A chassis box on a greenhouse spraying cart needs a lid that keeps spray out and carries the water valve. With the datum midway between two M6 nuts at (±86, 0) mm, the other two nuts are at (±86, 214); the box's flanges reach x = ±98 under a foam seal, held 2 mm thick by spacers at the nuts, and the lid must fit between a deck edge at y = -16 and a mast socket at y = 230. The valve's foot has two M5 threads at (±12, 159) and is screwed from below; with its regulator, strainer and fittings it weighs 1.1 kg, and 200 lids are needed a year.

The lid has to seal a rim and hold a small weight, so a flat plate is enough. I cut it by laser from 2 mm S235 and powder-coat it against the spray.

It measures 196 x 243 mm. That covers the flanges to their edges and leaves 2 mm to the deck and 1 mm to the mast socket. The corners have a 4 mm radius.

The valve's 11 N at mid-span, over 172 mm between the screws, gives 11 x 172 / 4 = 473 N mm. The section modulus is 243 x 2² / 6 = 162 mm³, so the stress is 3 MPa. The regulator and strainer put the centre of weight some 40 mm to one side of the valve's foot, which adds a similar moment; ten times both in a jolt still stays below the steel's yield.

Four 6.6 mm holes take the M6 screws and two 5.5 mm holes the valve's M5 screws. All the holes are cut in the same pass as the outline.

CAD program (FreeCAD, mm):

```python
"""Front lid. The datum midway between the first two M6 nuts lies at y = 430 here, and z = 0 is the lid's underside."""

import FreeCAD as App
import Part
from FreeCAD import Vector

SHEET = 2
CLEAR = {4: 4.5, 5: 5.5, 6: 6.6, 8: 9, 10: 11}  # clearance holes, ISO 273
FRONT = 660
FLANGE_X, FLANGE_SCREW_X = 98, 86
DECK_FRONT = 414
LID_SCREW_Y = (430, 644)
LID_ENDS = (DECK_FRONT + 2, FRONT - 1)
VALVE_Y = 589
VALVE_SCREW_X = 12
SIDES = (-1, 1)


def bore(d, start, depth):
    return Part.makeCylinder(d / 2, depth, Vector(*start))


def span(ends):
    return ends[1] - ends[0]


LID_SCREWS = [(s * FLANGE_SCREW_X, y) for s in SIDES for y in LID_SCREW_Y]


def lid_blank(thickness, hole):
    blank = Part.makeBox(2 * FLANGE_X, span(LID_ENDS), thickness, Vector(-FLANGE_X, LID_ENDS[0], 0))
    corners = [e for e in blank.Edges if e.BoundBox.ZLength > thickness / 2]
    blank = blank.makeFillet(4, corners)
    return blank.cut([bore(hole, (x, y, 0), thickness) for x, y in LID_SCREWS])


part = lid_blank(SHEET, CLEAR[6])
part = part.cut([bore(CLEAR[5], (s * VALVE_SCREW_X, VALVE_Y, 0), SHEET) for s in SIDES])

result = part.removeSplitter()
Part.show(result)
```
